Please design the core of a reusable vacuum seal. It centres two pipe flanges, stops them at a set gap and carries a rubber O-ring around its outside.

Take the pipe axis and the mid-plane between the flanges as datum. The closed flange faces sit at ±1.95 mm, 3.9 ±0.05 mm apart. Each flange has a recess 52.2 mm in diameter with its floor at ±4.45 mm, and a 50 mm pipe bore that must stay open. The recesses must line up within 0.5 mm. The O-ring is 55 mm in free bore with a 5 mm cord. It has to stay on in handling, yet come off by hand.

The clamp can press the faces together with 20 kN. Inside is vacuum down to 1e-6 mbar with air, inert gases or water vapour, at -20 to 70 °C. We need 20,000 a year, and cost matters.

Two flanges must land on this part under 20 kN, so I start with a rib 3.9 mm thick. Its solid part, from diameter 52.2 to 56 mm, has 323 mm² and sees 62 MPa. Aluminium 6061-T6 yields at about 240 MPa and cuts faster than stainless steel.

A sleeve 8 mm high forms a lip on each side. At 52 mm outside, +0/-0.1, the lips have 0.2 to 0.3 mm of play in the recesses and stop 0.45 mm short of the floors. The bore matches the pipe at 50 mm.

The rim is hollowed to a 2.5 mm radius. Its 56 mm root stretches the O-ring by 1.8%; the 57.2 mm rim asks for 4% before it lets go. The rim's two outer edges are rounded 0.1 mm to spare the rubber.

I turn it from tube in one grip, so both lips run true to each other. The metal stays bare, since an anodised skin would hold water.

The part in CadQuery (millimetres):

```python
"""Carrier ring. A sleeve with a rib round its middle, whose rim is hollowed to seat the O-ring."""

from math import sqrt
import cadquery as cq

LIP_D = 52           # ISO 2861 DN 50: enters the flange's recess of 52.2 x 2.5
RIB_T = 3.9          # ISO 2861: the stop between the flange faces, at 21% squeeze
RIB_D = 57.2
BORE_D = 50
HEIGHT = 8           # the lower lip mirrors the upper one
SEAT_D = 56          # root of the seat: stretches the O-ring's bore by 0.8 to 2.9%
ROOT_W = 0.6         # the root is a straight land, on which it is gauged
CHAMFER = 0.2        # on the lips, inside and outside
FOOT_R = 0.1         # at the foot of each lip: within its play in the flange's recess
EDGE_R = 0.1         # on the rib's edges, over which the O-ring is stretched
CORD_D = 5           # free cord, +-0.13
SEAT_R = CORD_D / 2  # the seat cradles the cord
SEAT_CENTRE = SEAT_D / 2 + sqrt(SEAT_R**2 - (ROOT_W / 2)**2)

sleeve = (
    cq.Workplane("XY").workplane(offset=-HEIGHT / 2)
    .circle(LIP_D / 2).circle(BORE_D / 2).extrude(HEIGHT)
    .faces("|Z").edges().chamfer(CHAMFER)
)
rib = (
    cq.Workplane("XY").workplane(offset=-RIB_T / 2)
    .circle(RIB_D / 2).circle(BORE_D / 2).extrude(RIB_T)
)
carrier = (
    sleeve.union(rib)
    .faces("|Z").edges(cq.selectors.RadiusNthSelector(-2)).fillet(FOOT_R)  # lip feet
    .faces("|Z").edges(cq.selectors.RadiusNthSelector(-1)).fillet(EDGE_R)  # rib edges
)

seat = (
    cq.Workplane("XZ")
    .moveTo(SEAT_D / 2, -ROOT_W / 2)
    .lineTo(SEAT_D / 2, ROOT_W / 2)
    .threePointArc((SEAT_CENTRE + SEAT_R, 0), (SEAT_D / 2, -ROOT_W / 2))
    .close()
    .revolve(360, (0, 0, 0), (0, 1, 0))
)

result = carrier.cut(seat)
```
